This block carries heat from a thermoshaker's flat table into a 96 deep well plate; measured from the table's centre, two M3 × 8 countersunk screws (heads 5.5 mm) hold it at x = ±59.25 mm, and the plate's 8 × 12 ball-ended polypropylene wells, 8.2 mm across and free over their lowest 15 mm, stand at 9 mm pitch. The plate's skirt, at least 119.5 × 77.5 mm inside and 127.76 × 85.48 mm outside, ends up to 3.5 mm below the well tips, as do its 1 mm thick inner ribs at x = ±18 and ±45 mm, whose facing tips are 71 mm apart. We need 500 a year, without costly tooling, each surrounding at least the lowest 9 mm of every well, weighing at most 0.3 kg, bearing 49 N sideways at 100 °C, and surviving 70% ethanol and a 121 °C autoclave.

Heat must reach 96 closely spaced wells within 0.3 kg, so the block is aluminium 6061-T6, milled from flat bar and anodised; it weighs 276 g. Milling avoids a die.

Sockets of 8.4 mm leave 0.1 mm of air round each well and 0.6 mm webs. They are 11 mm deep, with ball seats that stop the wells.

The skirt sets the rest. The screws lie too far apart for a full-height body to enclose them and still enter it, so the body is 112 × 74 mm, with 3.5 mm thick lugs reaching under the skirt. Recessed countersinks keep the screw heads below the lug tops. A height of 18.5 mm holds the lowest skirt 0.5 mm above the lugs.

The outer sockets span 71.4 mm, more than the 71 mm between ribs, so the body cannot pass between them. Eight slots, 2 mm wide and 2 mm deep, let the ribs down. They end 1 mm below the lowest rib.

The part in build123d (millimetres):

```python
"""Adapter block."""

from build123d import *

LENGTH, WIDTH, HEIGHT = 112, 74, 18.5
CORNER_R = 2.5
LUG_W, LUG_H = 6.5, 3.5
LUG_R = BLEND_R = LUG_W / 2
SCREW_X = LENGTH / 2 + BLEND_R
SCREW_HOLE_D = 3.2  # ISO 273 fine
RECESS_D, RECESS_DEPTH = 5.8, 0.5  # sinks the head below the top of the lug
SINK_D, SINK_ANGLE = 5.6, 90  # at the floor of the recess
SKIRT_DROP = 3.5  # skirt and ribs end 1 to 3.5 below the tips of the wells
SKIRT_GAP = 0.5  # the least by which a seated plate hangs clear above lugs and screws
COLUMNS, ROWS, PITCH = 12, 8, 9
SOCKET_D = 8.4
SOCKET_DEPTH = HEIGHT - LUG_H - SKIRT_GAP - SKIRT_DROP  # to the bottom of the ball seat, the plate's only stop
SLOT_X = [n * PITCH for n in (-5, -2, 2, 5)]
SLOT_W, SLOT_DEPTH, SLOT_LENGTH = 2, 2, 15.5
LEAD_IN, FLARE = 0.5, 0.15


def socket():
    """The room of one socket, with its mouth at the origin: lead-in, bore and ball seat."""
    r = SOCKET_D / 2
    seat_top, seat_bottom = (r, r - SOCKET_DEPTH), (0, -SOCKET_DEPTH)
    with BuildPart(mode=Mode.PRIVATE) as room:
        with BuildSketch(Plane.XZ):
            with BuildLine():
                Polyline(seat_bottom, (0, 0), (r + FLARE, 0), (r, -LEAD_IN), seat_top)
                RadiusArc(seat_top, seat_bottom, r)
            make_face()
        revolve(axis=Axis.Z)
    return room.part


with BuildPart() as block:
    # Body; its underside is the flat contact face
    with BuildSketch():
        RectangleRounded(LENGTH, WIDTH, CORNER_R)
    extrude(amount=HEIGHT)

    # Round-nosed lugs, blended into the end walls, with recessed countersunk holes
    root_width = 2 * (LUG_R + BLEND_R)
    with BuildSketch():
        Rectangle(2 * SCREW_X, root_width)
        with GridLocations(2 * SCREW_X, root_width, 2, 2):
            Circle(BLEND_R, mode=Mode.SUBTRACT)
        SlotCenterToCenter(2 * SCREW_X, LUG_W)
    extrude(amount=LUG_H)
    with Locations([(x, 0, LUG_H - RECESS_DEPTH) for x in (-SCREW_X, SCREW_X)]):
        Cylinder(RECESS_D / 2, RECESS_DEPTH, align=(Align.CENTER, Align.CENTER, Align.MIN), mode=Mode.SUBTRACT)
        CounterSinkHole(SCREW_HOLE_D / 2, SINK_D / 2, LUG_H, SINK_ANGLE)

    # Sockets
    room = socket()
    with Locations((0, 0, HEIGHT)), GridLocations(PITCH, PITCH, COLUMNS, ROWS):
        add(room, mode=Mode.SUBTRACT)

    # Rib slots in both long sides, flared at the top and round below
    flank, mouth = SLOT_W / 2, SLOT_W / 2 + FLARE
    for side in (Plane.XZ, Plane.XZ.rotated((0, 0, 180))):
        with BuildSketch(side.offset(WIDTH / 2)):
            with Locations([(x, HEIGHT) for x in SLOT_X]):
                SlotOverall(2 * SLOT_LENGTH, SLOT_W, rotation=90)
                Polygon((-mouth, 0), (-flank, -LEAD_IN), (flank, -LEAD_IN), (mouth, 0), align=None)
        extrude(amount=-SLOT_DEPTH, mode=Mode.SUBTRACT)

result = block.part
```
